- This rail ties a media cabinet's two side frames together at the top front, and holds down the front edge of the wooden top. The buyer fits it with hand tools.
- Datums: the posts' tops and the posts' inner (rear) faces. The posts are 40 square and 860 apart.
- Side-rail dowels sit in each post, 8 in diameter and 16 deep from the inner face, centred 30 and 50 down.
- Behind: a divider starts 0.5 behind the inner faces. Below: its front strip ends 30.5 down.
- Doors and shelf below have their fronts 3 behind the posts' front faces.
- The top takes M6 bolts from below, 360 either side of the middle and 20 ahead of the inner faces. It must not shift here; it swells toward the rear.
- Load: half of a 45 kg television, 225 N at mid-length.
- No fastener may show from the front.
- 3,000 a year.

Sawn pine, 860 × 37 × 30, lines up with the doors' fronts and clears the divider's strip by 0.5. With 225 N in the middle, the moment of 48,000 N·mm gives about 8.7 MPa, well within pine.

Each end has a 6.6 hole for an M6 bolt that comes through the post. It meets a 10 mm cross dowel, 35 from the end, whose bore opens upward and is hidden by the top. An 8 mm dowel hole beside it stops the rail from turning. Both lie 15 down, at mid-height, which leaves 7 of wood in the post to the nearest side-rail dowel.

Two round holes take the top's bolts. Being round, they fix the top's front edge, so nearly all its movement goes rearward. Counterbores 18 wide and 3 deep sink the heads into the underside.

The front edges are rounded by 2. Ends and cross dowels are bored in a jig, the rest on the router.

The model, in OpenSCAD:

```openscad
// Upper front rail.

$fn = 96;

POST = 40;
SPAN = 860;
SETBACK = 3; // front rails, bay shelf and doors lie behind the posts' faces
EASE = 2;
UPPER_RAIL = 30;
DOWEL = 8;
DOWEL_DEPTH = 16;
BOLT_HOLE = 6.6;
BOLT_DEPTH = 48;
HEAD_BORE = 18;
HEAD_DEPTH = 3;
NUT = 10;
NUT_DEPTH = 22;
NUT_END = 35;
// in a long rail: from its outer edge, and from its inner face
BOLT_EDGE = 15;
BOLT_IN = 25;
DOWEL_IN = 10;
TOP_BOLT_XS = [-360, 360];
BOTH = [-1, 1];
INNER_X = SPAN / 2;
eps = 0.01;

// Section from the inner face at y = 0 to the front, where both corners are eased.
module eased_section(width) {
    hull() {
        translate([-width / 2, -EASE])
            square([width, EASE]);
        for (side = BOTH)
            translate([side * (width / 2 - EASE), SETBACK - POST + EASE])
                circle(r = EASE);
    }
}

// All four edges of the front face are eased, with mitred corners.
module rail_blank(height) {
    intersection() {
        linear_extrude(height)
            eased_section(SPAN);
        translate([0, 0, height / 2])
            rotate([0, -90, 0])
                linear_extrude(SPAN, center = true)
                    eased_section(height);
    }
}

// Bore into the end of a rail, along x.
module end_bore(side, inset, diameter, depth) {
    translate([side * INNER_X, -inset, BOLT_EDGE])
        rotate([0, -side * 90, 0])
            translate([0, 0, -eps])
                cylinder(d = diameter, h = depth + eps);
}

// Along x and upside down: its inner face is at y = 0, and its outer edge, where the
// cross dowels go in, is at z = 0 and comes level with the posts' tops when fitted.
module long_rail(height) {
    difference() {
        rail_blank(height);
        for (side = BOTH) {
            end_bore(side, DOWEL_IN, DOWEL, DOWEL_DEPTH);
            end_bore(side, BOLT_IN, BOLT_HOLE, BOLT_DEPTH);
            // nut
            translate([side * (INNER_X - NUT_END), -BOLT_IN, -eps])
                cylinder(d = NUT, h = NUT_DEPTH + eps);
        }
    }
}

difference() {
    long_rail(UPPER_RAIL);
    for (x = TOP_BOLT_XS)
        translate([x, -POST / 2, 0]) {
            translate([0, 0, -eps])
                cylinder(d = BOLT_HOLE, h = UPPER_RAIL + 2 * eps);
            translate([0, 0, UPPER_RAIL - HEAD_DEPTH])
                cylinder(d = HEAD_BORE, h = HEAD_DEPTH + eps);
        }
}
```
